In a breaker's terminal, this part hangs on an M5 x 0.8 screw and is drawn up to clamp a wire of 1 to 25 mm², or a comb pin 4 x 1.5 mm, against a fixed jaw 6.8 mm wide and 1.5 mm thick with its underside at Y 21.5 (mm, up from the breaker's back). At 2.5 N m the screw pulls with 2.5 / (0.2 x 0.005) = 2,500 N, and a plastic guide, 12.6 mm across the wire and 8.2 mm along it, must stop the part from turning with the screw. It rests at Y 12.5, rises 6.9 mm, and has to stay below a plate at Y 34.3; 1.2 million are made a year.

A strip 2 mm thick would hold only two and a half turns of M5 thread. The strip is therefore folded into a closed loop whose ends lie over each other, and both are tapped together, which gives 4 mm of thread, or five turns. Each end hangs from its own side wall and the screw passes through both, so the loop can't open.

Soft DC01 folds to the 1 mm inside bends. The floor is the most stressed part: with a wire pressing in its middle, and its ends taken as fixed, it sees 2,500 x 10 / 8 / 4.8 = about 650 MPa across its grooves. Soft steel would yield, so the cage is case-hardened after tapping, then zinc-plated.

- **Opening:** 8 mm wide, and 7 mm high under the jaw when lowered.
- **Outside:** 12 x 7.6 mm, 0.3 mm clear of the guide on each side. Its edges take the torque as about 2.5 / 0.012 = 210 N each.
- **Grip:** two grooves 0.2 mm deep run across the wire.
- **Top:** 0.15 mm below the plate when raised.

CAD program (CadQuery, mm):

```python
"""Cage."""

import cadquery as cq

CAGE_PATH = [(-3.3, 24.2), (5, 24.2), (5, 13.5), (-5, 13.5), (-5, 26.25), (5, 26.25)]
CAGE_T = 2
CAGE_W = 7.6
CAGE_BEND_R = 1
SERRATION, SERRATION_PITCH = (3.8, 0.6), 2.6
SCREW_D = 5

half_t = CAGE_T / 2
(start_x, lap_y), (right, _), (_, bottom), (left, _), (_, top), (end_x, _) = CAGE_PATH

outline = [
    # outside of the strip
    (start_x, lap_y + half_t),
    (right + half_t, lap_y + half_t),
    (right + half_t, bottom - half_t),
    (left - half_t, bottom - half_t),
    (left - half_t, top + half_t),
    (end_x, top + half_t),
    # and back along the inside
    (end_x, top - half_t),
    (left + half_t, top - half_t),
    (left + half_t, bottom + half_t),
    (right - half_t, bottom + half_t),
    (right - half_t, lap_y - half_t),
    (start_x, lap_y - half_t),
]

cage = (
    cq.Workplane("XY")
    .polyline(outline)
    .close()
    .extrude(CAGE_W / 2, both=True)
    .edges("|Z and (<X or >X)")
    .fillet(CAGE_BEND_R + CAGE_T)
    .edges("|Z")
    .filter(lambda e: abs(abs(e.Center().x) - (right - half_t)) < 1e-3)
    .fillet(CAGE_BEND_R)
)

# M5 through both laps
screw_hole = (
    cq.Workplane("XZ", origin=(0, lap_y, 0))
    .circle(SCREW_D / 2)
    .extrude(2 * CAGE_T, both=True)
)

serrations = (
    cq.Workplane("XZ", origin=(0, bottom + half_t, 0))
    .pushPoints([(0, -SERRATION_PITCH / 2), (0, SERRATION_PITCH / 2)])
    .rect(*SERRATION)
    .extrude(0.2)
)

result = cage.cut(screw_hole).cut(serrations)
```
